In each steered wheel module a post stands on the steering axis. It turns with the wheel, carries a free-running double gear, and shows the steering angle to a magnetic sensor above it. Four a year.

Heights are from the underside of the turntable's roof. The roof is 10 mm thick with an 8 mm bore, and the post must stay fixed in it. The double gear runs on two 688 bearings (8 x 16 x 5 mm, inner ring 10.6 mm across) at 12 to 17 and 43 to 48 mm. A third 688 in a fixed plate, at 51 to 56 mm, steadies the top. The sensor reads a round magnet, 6 mm across and 3 mm thick, whose face should lie at 56 mm.

At full motor torque the gear pushes sideways with about 505 N at the lower bearing and 327 N at the upper one.

The magnet rules out ordinary steel, which would draw its field away from the sensor. Aluminium would bend more. Stainless 303 is practically non-magnetic, stiff, and turns well.

I treat the post as a beam between the roof and the top bearing, 48.5 mm apart. If both gear forces pull the same way, bending is greatest at the lower bearing, about 4.4 N m. An 8 mm round has a modulus of 50 mm³, so that is 87 MPa, well under what 303 yields at.

The foot is 8.03 mm for 10 mm, a press fit in the roof. Above it a collar, 10.4 mm across and 2 mm high, stops the post at the right depth and carries the gear's lower bearing on its inner ring only. The rest is 8 mm up to 56 mm. A pocket 6.1 mm wide and 3 mm deep in the top takes the magnet flush, glued in.

CAD program (CadQuery, mm):

```python
"""Centre post. z = 0 is the floor; the underside of the turntable's roof is at z = 103."""

import cadquery as cq

LEAD_IN = 0.4
SMALL_BORE = 8
SMALL_W = 5
SMALL_RACE = 10.6
TURRET_TOP = 113
WHEEL_ROOF = 103
TOP_PLATE_Z = 154
LOWER_GEAR_Z = 115

top = TOP_PLATE_Z + SMALL_W

post = (
    cq.Workplane("XY", origin=(0, 0, WHEEL_ROOF))
    .circle((SMALL_BORE + 0.03) / 2)
    .extrude(TURRET_TOP - WHEEL_ROOF)
    .faces(">Z")
    .workplane()
    .circle((SMALL_RACE - 0.2) / 2)
    .extrude(LOWER_GEAR_Z - TURRET_TOP)
    .faces(">Z")
    .workplane()
    .circle(SMALL_BORE / 2)
    .extrude(top - LOWER_GEAR_Z)
)

# a lead-in at each end
post = post.faces("<Z or >Z").edges().chamfer(LEAD_IN)

result = post.faces(">Z").workplane().hole(6.1, 3)
```
